Design the toothed ring that drives, or is driven by, the belt of a linear axis. One turn must move an HTD 5M belt, 5 mm in pitch and 15 mm wide, by 150 mm. The ring sits on a steel hub whose ground seat is 36.08 mm h6 across and 16.6 mm long, centred on the belt, and guide flanges close against it 8.5 mm to each side of the belt's middle. It passes on 9.3 N m at peak, in either direction, and can warm to 60 °C. With four in each pair of modules, 800 are made a year.

150 mm at 5 mm pitch makes 30 teeth, and the belt's cord line sets the outside at 46.6 mm. Each gap is 3.2 mm wide and 2.2 mm deep, slightly more than the belt's tooth, and the tips are rounded to 0.4 mm to spare the belt.

Between the gaps and the 36 mm bore only 3.1 mm of ring is left. A standard keyway for that diameter is 3.3 mm deep and would cut through, so the ring is shrunk on. Bored H7, it is 0.039 to 0.08 mm tight on the hub. At the most, 0.08 / 36 x 70,000 gives about 155 MPa of hoop stress, which 6061-T6 bears. Aluminium loosens on steel as it warms; I estimate 21 N m of grip left at 60 °C with the loosest fit, to be tested.

The ring is turned 17 mm wide, which leaves the belt 2 mm of side room, and the gaps are then milled. Lead-ins in the bore start it on the hub.

The model, in FreeCAD:

```python
"""Pulley. Along Z, with a tooth on +X. It is shrunk onto the hub."""

from math import asin, cos, pi, sin, sqrt

import FreeCAD as App
import Part
from FreeCAD import Vector

LEAD_IN = 0.5
BELT_PITCH = 5
BELT_CORD = 0.57
TEETH, TEETH_W, GAP_W, GAP_DEPTH, TOOTH_TIP = 30, 17, 3.2, 2.2, 0.4  # HTD 5M pulley
PULLEY_BORE = 36
FEED_PER_TURN = BELT_PITCH * TEETH
PULLEY_R = FEED_PER_TURN / (2 * pi) - BELT_CORD

# One gap on +X, from its rounded lower corner to its rounded upper corner
gap_r = GAP_W / 2
floor_x = PULLEY_R - GAP_DEPTH
flank_x = floor_x + gap_r
tip_y = gap_r + TOOTH_TIP
tip_x = sqrt((PULLEY_R - TOOTH_TIP) ** 2 - tip_y ** 2)
tip_angle = asin(tip_y / (PULLEY_R - TOOTH_TIP))
mid_angle = (tip_angle - pi / 2) / 2

upper = [
    Vector(flank_x, gap_r, 0),
    Vector(tip_x, gap_r, 0),
    Vector(tip_x + TOOTH_TIP * cos(mid_angle), tip_y + TOOTH_TIP * sin(mid_angle), 0),
    Vector(PULLEY_R * cos(tip_angle), PULLEY_R * sin(tip_angle), 0),
]
lower = [Vector(p.x, -p.y, 0) for p in reversed(upper)]

# The top of the next tooth, up to the next gap
pitch_angle = 2 * pi / TEETH
top = [
    Vector(PULLEY_R * cos(a), PULLEY_R * sin(a), 0)
    for a in (pitch_angle / 2, pitch_angle - tip_angle)
]
outline = lower + [Vector(floor_x, 0, 0)] + upper + top

edges = []
for i in range(TEETH):
    turn = App.Rotation(Vector(0, 0, 1), (i + 0.5) * 360 / TEETH)
    p = [turn.multVec(point) for point in outline]
    edges += [
        Part.Arc(p[0], p[1], p[2]).toShape(),
        Part.LineSegment(p[2], p[3]).toShape(),
        Part.Arc(p[3], p[4], p[5]).toShape(),
        Part.LineSegment(p[5], p[6]).toShape(),
        Part.Arc(p[6], p[7], p[8]).toShape(),
        Part.Arc(p[8], p[9], p[10]).toShape(),
    ]

teeth = Part.Face(Part.Wire(edges))
teeth.translate(Vector(0, 0, -TEETH_W / 2))
part = teeth.extrude(Vector(0, 0, TEETH_W))

bore = Part.makeCylinder(PULLEY_BORE / 2, TEETH_W + 2, Vector(0, 0, -TEETH_W / 2 - 1))
part = part.cut(bore)
bore_edges = [
    e for e in part.Edges
    if isinstance(e.Curve, Part.Circle) and abs(e.Curve.Radius - PULLEY_BORE / 2) < 1e-6
]
part = part.makeChamfer(LEAD_IN, bore_edges)

result = part
Part.show(result)
```
